The core carries a servo motor's magnets on its shaft and closes their magnetic circuit. Measure from the shaft's shoulder, rearward.

The shaft seat is 32.05 across and runs from 0 to 80; the shoulder in front of it is 38 across and 6 long. Twenty-four arc magnets sit on the outside from 0 to 80, in four rows of six: inner radius 36, 3 thick, 56° wide. They are glued on in a fixture and need a stop at the front. The field in the air gap is 0.7 T at a radius of about 40.

Peak torque is 40 Nm, speed 3000 rpm. The finished rotor is balanced in two planes by adding putty, which must not fly off. Keep the ends within 78 across. 5,000 cores a year.

The magnets' field stands still in the core, so solid steel will do and sheets are not needed. C45 bar is turned; bore and magnet seat come from one chucking and run true to each other.

The seat is 71.9 across, 0.1 under the magnets' inner diameter, for glue. Between seat and bore lie 20 mm of steel. Half a pole's flux fills them to only about 0.7 T.

The bore is 32.00, so the shaft is 0.05 oversize. That presses with about 130 MPa and holds more than 1,500 Nm, with no key.

A rim 4 long stands out at each end, bored 62. Putty goes under it, where speed presses it outward against steel. The front rim is 74 across and stops the first row of magnets. The rear one stays at 71.9, so the seat is turned straight on over it. The front rim's bore clears the shaft's 38 shoulder.

CAD program (FreeCAD, mm):

```python
"""Rotor core."""

import FreeCAD as App
import Part
from FreeCAD import Vector

LEAD_IN = 0.5
BODY_D = 32
CORE_D = 72
CORE_L = 80
RIM_BORE, RIM_L, RIM_D, MAGNET_GLUE = 62, 4, 74, 0.1  # a rim at each end of the core holds the balancing putty; the front one stops the tiles


def outline(points):
    """A closed face through (u, v) on the XZ plane: a half section (radius, z)."""
    corners = [Vector(u, 0, v) for u, v in points]
    return Part.Face(Part.makePolygon(corners + corners[:1]))


def core_contour():
    """From the front: the rim that stops the tiles, and their seat, which runs on over the rear rim."""
    rim, r, end = RIM_D / 2, (CORE_D - MAGNET_GLUE) / 2, CORE_L + RIM_L
    return [(rim - LEAD_IN, -RIM_L), (rim, LEAD_IN - RIM_L), (rim, 0), (r, 0), (r, end - LEAD_IN), (r - LEAD_IN, end)]


def core_recess(face, way):
    """From a rim inward: the recess for the putty, and the lead-in of the bore."""
    rim, r, end = RIM_BORE / 2, BODY_D / 2, face + way * RIM_L
    return [(rim + LEAD_IN, end), (rim, end - way * LEAD_IN), (rim, face), (r + LEAD_IN, face), (r, face - way * LEAD_IN)]


profile = outline([*core_contour(), *core_recess(CORE_L, 1), *core_recess(0, -1)[::-1]])
core = profile.revolve(Vector(0, 0, 0), Vector(0, 0, 1), 360)

result = core
Part.show(result)
```
